An M4 screw holds a lever down on the end of a steel tube, and this part gives the screw its thread from inside the tube. The tube's bore is 8 mm and open at the end; the screw crosses its axis at right angles, 7 mm in from that end, through 4.5 mm holes in both walls. In service the lever and tube are pressed together, so the thread carries little more than the screw's own preload. Nothing may stand out of the tube, and a fitter must be able to turn the part until its thread meets the screw. Eighty a year are needed.

A plain barrel does this: 7.7 mm in diameter, so it slides into the 8 mm bore with 0.3 mm to spare, and threaded M4 straight across. The thread is as long as the barrel is thick, 7.7 mm, almost twice the screw's diameter. With so little load beyond the preload, that is ample in 7075-T6.

The barrel is 12 mm long with the thread 7 mm from its outer end. Pushed in flush with the tube, it has its thread at the right depth without measuring.

What remains is the angle. A slot 1.5 mm wide and 1 mm deep in the outer end takes a screwdriver, and it lies square to the thread, so the fitter can see which way the thread points. The inner end has a 0.5 mm chamfer to start it in the bore. It is turned from bar; the slot is milled and the thread tapped in a jig.

The model, in FreeCAD:

```python
"""Rod nut. A barrel nut, its slotted end flush with the tube's."""

import FreeCAD as App
import Part
from FreeCAD import Vector

side_y = 86  # from the middle of the tube's length to the screw
end_chamfer = 0.5
axle_slot_w, axle_slot_depth = 1.5, 1
rod_half = 93
rod_nut_d = 7.7
rod_nut_l = 12

nut = Part.makeCylinder(rod_nut_d / 2, rod_nut_l, Vector(0, 0, -rod_nut_l))
end_edges = [e for e in nut.Edges if abs(e.CenterOfMass.z + rod_nut_l) < 0.01]
nut = nut.makeChamfer(end_chamfer, end_edges)

slot = Part.makeBox(
    2 * rod_nut_d,
    axle_slot_w,
    axle_slot_depth,
    Vector(-rod_nut_d, -axle_slot_w / 2, -axle_slot_depth),
)
nut = nut.cut(slot)

hole = Part.makeCylinder(
    2, 2 * rod_nut_d, Vector(0, -rod_nut_d, side_y - rod_half), Vector(0, 1, 0)
)  # M4
nut = nut.cut(hole)

result = nut
Part.show(result)
```
